Each of an inverter's three phase outputs needs a conductor from the power module down to the motor's lead, for about 800 A rms in bursts, which makes 900,000 a year. The lead is a flat strip, 14 mm wide, that ends 10 mm past an M6 bolt; from that bolt's axis the module's terminal face lies 59 mm up, square to the lead, and reaches from 8 to 20 mm behind the lead's face. On the way the conductor passes a current sensor's window of 19.6 x 3.8 mm, the phases are 26 mm apart, the bolt is turned from outside with no access to a nut, and the inverter is lowered onto the leads blind.

An L of copper, 3 mm thick and 18 mm wide, fits the window with play and leaves 8 mm between phases. The bolt needs a captive nut, so an M6 clinch nut is pressed into an 8.7 mm hole, 10 mm from the tip. That hole is why the bar is wider than the lead: 18 mm leaves 28 mm² of copper beside it, and 14 mm would leave 16.

The upright is 69 mm long. The foot is 22 mm, bent at an inside radius of 3 mm. Its flat part starts 6 mm from the lead's face, before the terminal does, and ends 2 mm beyond it, so the whole terminal can be laser welded.

The tip is bevelled on the side that meets the lead, 2 mm deep over 4 mm, so that the two slide past each other. The bevel is coined in the strip, the bar is pierced and blanked, and the foot is bent afterwards. The edges are tumbled. The nut stands 4 mm proud, which makes 7 mm with the bar and wouldn't pass the sensor's 3.8 mm window, and the foot wouldn't either. So the sensor goes on over the bare tip, and the nut is pressed in after it.

The part in FreeCAD (millimetres):

```python
"""Phase bar.

X points up from the bar's tip: the bolt's axis is at X = 10, the terminal's face at X = 69.
Z = 0 is the lead's face, and Z points behind it.
PHASE_Z and BUS_Z are the heights of the bolt's axis and the terminal's face in the whole drive unit; only their difference matters here.
"""

import FreeCAD as App
import Part
from FreeCAD import Vector

PHASE_Z = 117
BAR_T = 3
BUS_Z = 176

BAR_TIP = PHASE_Z - 10
BAR_FOOT = 22
BAR_BEND = 3
BAR_W = 18
CLINCH_D = 8.7
TIP_BEVEL = (4, 2)  # long, deep: lead and bar find each other as the inverter goes on


def nearest_edge(shape, point):
    return min(shape.Edges, key=lambda e: e.CenterOfMass.distanceToPoint(point))


length = BUS_Z - BAR_TIP
profile = [
    (0, TIP_BEVEL[1]),
    (TIP_BEVEL[0], 0),
    (length, 0),
    (length, BAR_FOOT),
    (length - BAR_T, BAR_FOOT),
    (length - BAR_T, BAR_T),
    (0, BAR_T),
]
points = [Vector(x, BAR_W / 2, z) for x, z in profile]
bar = Part.Face(Part.makePolygon(points + points[:1])).extrude(Vector(0, -BAR_W, 0))
bar = bar.makeFillet(BAR_BEND + BAR_T, [nearest_edge(bar, Vector(length, 0, 0))])
bar = bar.makeFillet(BAR_BEND, [nearest_edge(bar, Vector(length - BAR_T, 0, BAR_T))])
bar = bar.cut(Part.makeCylinder(CLINCH_D / 2, BAR_T, Vector(PHASE_Z - BAR_TIP, 0, 0)))

result = bar
Part.show(result)
```
